A robot arm sets a carrier of four vials down here and later lifts it out.

- The carrier is 124 x 124 mm and 44 mm high. At the middle of its front is a handle, 54 mm wide at the root and as tall as the carrier there. Its underside rises forward from the root at 45°, to 7 mm above the carrier's.
- The arm may set it down 3 mm out in any direction. It must settle with no more than 1 mm of play, always against the same side.
- The stand is fixed to a 30 x 30 mm rail on the bench, behind the carrier. The rail has a slot for M6 nuts along the middle of its top, 15 mm behind its front face.
- Along the rail, 190 mm is free.
- Loads: 7 N from the full carrier, and 20 N downward from the gripper on any vial; the front ones stand 108 mm in front of the stand's rear edge.
- Water-based spills, 25 °C. Ten a year.

Gravity can do the settling: the tray slopes back 15°, so the carrier slides against the rear wall if friction stays under 0.27, which is to be tested. The side walls stand 0.5 mm off it and flare out by 9 mm. The rear wall's lead-in is 4 mm deep and the front lip's 5 mm, so a carrier set down 3 mm out still drops in. A gap of 58 mm in the front lip clears the handle's root. With the carrier 3 mm out to the side, the root reaches 1 mm over the lip's end, but its rising underside stays clear until the side walls have brought it in.

The rear lower edge rests on the bench, and a 5 mm flange hooks over the rail with two M6 screws. From there the 8 mm floor reaches forward unsupported. With 20 N on a front vial, the screws hold it down with (20 x 108 + 7 x 73) / 20 = 134 N. If only 30 mm of flange round each screw carries that, it sees 134 x 15 / (60 x 5² / 6) = 8 MPa.

PLA bears that. The tray is printed on its underside, with support under the flange and under the 5 mm strip behind the rear lower edge, which rises from the bed at only 15°. At 164 mm wide it fits the free length of rail.

The model, in build123d:

```python
"""Carrier stand. A tray whose sloped walls centre the carrier.

It is drawn with its floor level: y = 0 at its rear lower edge, z = 0 under the floor. In use it slopes back 15 degrees.
TRAY_ON_RAIL puts it in the rail's axes: y = 0 over the slot, z = 0 on the bench.
"""

import math
from build123d import *

ADD, CUT = Mode.ADD, Mode.SUBTRACT
Y = Vector(0, 1, 0)
M6_HOLE = (6.6, 13)
FLANGE = 5  # under every M6 head
PROFILE = 30
HALF = PROFILE / 2
TRAY_SLOPE = 15
TRAY_GAP = 5
CASE_W = 124
CASE_Y = -73
CASE_Z = 8
HANDLE_ROOT = (54, 24)
TRAY_W, TRAY_FRONT, TRAY_WALL_H, TRAY_LIP_H, TRAY_FLANGE_W, TRAY_SCREW_X, TRAY_PLAY = 149, -152, 24, 13, 164, 72, 0.5
TRAY_LEAD_IN = (4, 12)  # on the rear wall
PAD_BACK = 17


def block(x0, x1, y0, y1, z0, z1, mode=ADD):
    with Locations(((x0 + x1) / 2, (y0 + y1) / 2, (z0 + z1) / 2)):
        Box(abs(x1 - x0), abs(y1 - y0), abs(z1 - z0), mode=mode)


def rod(d, z0, z1, places=(Location(),), mode=ADD):
    """A cylinder from z0 to z1 along the z of each place."""
    with Locations(*[p * Pos(0, 0, (z0 + z1) / 2) for p in places]):
        Cylinder(d / 2, abs(z1 - z0), mode=mode)


def screw_holes(size, seats, grip, sunk=0):
    """A clearance hole under each screw's seat and a counterbore over it."""
    rod(size[0], -grip, 0, seats, CUT)
    if sunk:
        rod(size[1], 0, sunk, seats, CUT)


def outline(points, plane=Plane.XY):
    with BuildSketch(plane) as sketch:
        with BuildLine():
            Polyline(*points, close=True)
        make_face()
    return sketch.sketch


def both_sides(points):
    return points + [(-u, v) for u, v in reversed(points)]


TRAY_ON_RAIL = Pos(0, -HALF - TRAY_GAP, 0) * Rot(-TRAY_SLOPE, 0, 0)

with BuildPart() as p:
    rail = TRAY_ON_RAIL.inverse()
    inner, front, back = CASE_W / 2 + TRAY_PLAY, CASE_Y - CASE_W / 2 - 2 * TRAY_PLAY, CASE_Y + CASE_W / 2
    section = [(TRAY_W / 2, 0), (TRAY_W / 2, TRAY_WALL_H), (TRAY_W / 2 - 3, TRAY_WALL_H), (inner, CASE_Z + 2), (inner, CASE_Z)]
    extrude(outline(both_sides(section), Plane.XZ.offset(-back)), back - TRAY_FRONT, dir=-Y)
    extrude(outline([(TRAY_FRONT, 0), (front, 0), (front, CASE_Z + 2), (front - 5, TRAY_LIP_H), (TRAY_FRONT, CASE_Z)], Plane.YZ), TRAY_W / 2, both=True)
    block(-HANDLE_ROOT[0] / 2 - 2, HANDLE_ROOT[0] / 2 + 2, TRAY_FRONT, front, 0, TRAY_WALL_H, CUT)
    # the rear wall, and the flange that hooks over the rail
    top = PROFILE + FLANGE
    hook = [(rail * Pos(0, y, z)).position for y, z in ((-HALF, 0), (-HALF, PROFILE), (PAD_BACK, PROFILE), (PAD_BACK, top))]
    crest_y = back + TRAY_LEAD_IN[0]
    crest_z = hook[-1].Z - (hook[-1].Y - crest_y) * math.tan(math.radians(TRAY_SLOPE))
    wall = [(back, 0), (0, 0), *[(at.Y, at.Z) for at in hook], (crest_y, crest_z), (back, crest_z - TRAY_LEAD_IN[1])]
    extrude(outline(wall, Plane.YZ), TRAY_FLANGE_W / 2, both=True)
    screw_holes(M6_HOLE, [rail * Pos(s * TRAY_SCREW_X, 0, top) for s in (-1, 1)], FLANGE)

result = p.part
```
